The servo that nods a small robot's head has an exposed plug on top, and this part covers it and holds the plug's lead. The servo measures 32 mm over its two flange faces. Each flange has M2 threads 13.5 mm above the output axis, at 8 and 16 mm toward the tail. The plug stands up to 15 mm above the axis, between 11 and 21 mm toward the tail; the head's shell begins at 19 mm. A horn of 11 mm radius turns beside one flange, and the neck's cheeks pass 20.5 mm from the servo's middle. A 3 mm lead comes from behind and flexes with every nod, but must not move at the plug. The robot falls on carpet several times a match. Ten a year.

The lead decides the shape: it needs a roof to be tied to, well before the plug. I make a hood with 2 mm walls, printed in PA12 powder, since at ten a year a mould is out of the question.

The roof's underside is 22 mm above the axis, which leaves 7 mm over the plug for the lead to turn in. Two slots of 2 x 3.2 mm, with a 5.4 mm web between them, take a cable tie right above the axis. The hood's sides run on to 9 mm behind the axis, but the 6 mm rounding of their top corner cuts the roof short, and the lead leaves under that edge. Left plain, the edge would be a sharp wedge of 48° at 7.5 mm, on which the lead would chafe as the head nods. I round it, and the sides' inner edges that run on from it, to a radius of 0.5 mm, which brings the roof's end to 6.7 mm.

The sides are 32.3 mm apart, flared by 0.6 mm at the mouth, and take two M2 screws each. Their outer faces lie at 18.15 mm, so a 1.6 mm screw head still clears the neck's cheek by 0.75. Beside the horn the lower edge rises to 12 mm, 1 mm outside the horn's radius. A front wall closes the hood 0.2 mm from the shell. There is a small window in each side and two 2 mm holes in front.

The model, in FreeCAD:

```python
"""Head guard. A hood over the tilt servo's socket; the neck lead is tied under its roof and leaves under its rear edge."""

import math

import FreeCAD as App
import Part
from FreeCAD import Vector

CASE_FACE = 16
BOLT_R = 8
ARM_ROW = 13.5
ARM_HOLES = (-8, -16)
M2_CLEAR = 2.2
LEAD_IN = 0.6  # flare on each side of the mouth, which goes over the servo
SLOT_W = 2.6
SLOT_ROW = 4
PRINT_PLAY = 0.3
LUG_GAP = 2 * CASE_FACE + PRINT_PLAY
LUG_T = 2
LUG_FACE = LUG_GAP / 2 + LUG_T
HEAD_REAR = 19
GUARD_TOP = 24
GUARD_REAR = 9
TIE_WEB = 2 * SLOT_ROW - SLOT_W
TIE_EYE = (2, 3.2)
HOOD_TIE_Y = 0.5
EXIT_R = 0.5  # on the inner rear edge, where the lead leaves and flexes
YZ = App.Placement(Vector(0, 0, 0), App.Rotation(Vector(1, 1, 1), 120))
XZ = App.Placement(Vector(0, 0, 0), App.Rotation(Vector(1, 0, 0), 90))


def both(points):
    """Points and their mirror images across x = 0."""
    return [(s * x, *rest) for x, *rest in points for s in (1, -1)]


def outline(*corners):
    """A flat face through corners (x, y) or (x, y, radius)."""
    points = [Vector(c[0], c[1], 0) for c in corners]
    edges, ends = [], []
    for i, (x, y, *radius) in enumerate(corners):
        p = points[i]
        start = end = p
        if radius and radius[0]:
            r = radius[0]
            a = (points[i - 1] - p).normalize()
            b = (points[(i + 1) % len(points)] - p).normalize()
            half = a.getAngle(b) / 2
            start = p + a * (r / math.tan(half))
            end = p + b * (r / math.tan(half))
            middle = p + (a + b).normalize() * (r / math.sin(half) - r)
            edges.append(Part.Arc(start, middle, end).toShape())
        ends.append((start, end))
    for i in range(len(ends)):
        edges.append(Part.LineSegment(ends[i - 1][1], ends[i][0]).toShape())
    return Part.Face(Part.Wire(Part.sortEdges(edges)[0]))


def oblong(x0, x1, y0, y1, radius=0):
    return outline((x0, y0, radius), (x1, y0, radius), (x1, y1, radius), (x0, y1, radius))


def prism(plane, face, reach):
    """Lays a face on that plane and extrudes it by reach both ways."""
    solid = face.translated(Vector(0, 0, -reach)).extrude(Vector(0, 0, 2 * reach))
    return solid.transformed(plane.toMatrix())


front, low = 0.2 - HEAD_REAR, ARM_ROW - 2.4
side = outline((front, low), (ARM_HOLES[0] + 2.5, low), (-3, ARM_ROW - 1.5), (GUARD_REAR, ARM_ROW - 1.5), (GUARD_REAR, GUARD_TOP, 6), (front, GUARD_TOP, 2))

part = prism(YZ, side, LUG_FACE)
part = part.common(prism(XZ, oblong(-LUG_FACE, LUG_FACE, 0, GUARD_TOP, 2.5), 30))
part = part.cut(prism(XZ, oblong(-LUG_GAP / 2, LUG_GAP / 2, 0, GUARD_TOP - LUG_T, 1), 30)).removeSplitter()

rear = Part.Vertex(0, GUARD_REAR, GUARD_TOP - LUG_T)
exit_edge = min(part.Edges, key=lambda e: e.distToShape(rear)[0])
part = part.makeFillet(EXIT_R, [exit_edge])

front_low = CASE_FACE + PRINT_PLAY
plate = Part.makeBox(LUG_GAP, LUG_T, GUARD_TOP - LUG_T - front_low, Vector(-LUG_GAP / 2, front, front_low))
part = part.fuse(plate).removeSplitter()

for x, z in both([(BOLT_R, GUARD_TOP - 4)]):
    part = part.cut(Part.makeCylinder(1, LUG_T, Vector(x, front, z), Vector(0, 1, 0)))

part = part.cut(prism(YZ, oblong(-12, -5, CASE_FACE + 1, GUARD_TOP - LUG_T - 1, 1), LUG_FACE))

for x, y in both([((TIE_WEB + TIE_EYE[0]) / 2, HOOD_TIE_Y)]):
    corner = Vector(x - TIE_EYE[0] / 2, y - TIE_EYE[1] / 2, GUARD_TOP - LUG_T)
    part = part.cut(Part.makeBox(*TIE_EYE, LUG_T, corner))

mouth = outline((-LUG_GAP / 2 - LEAD_IN, low), (LUG_GAP / 2 + LEAD_IN, low), (LUG_GAP / 2, low + LEAD_IN), (-LUG_GAP / 2, low + LEAD_IN))
part = part.cut(prism(XZ, mouth, 50))

for y in ARM_HOLES:
    part = part.cut(Part.makeCylinder(M2_CLEAR / 2, 2 * LUG_FACE, Vector(-LUG_FACE, y, ARM_ROW), Vector(1, 0, 0)))

result = part.removeSplitter()
Part.show(result)
```
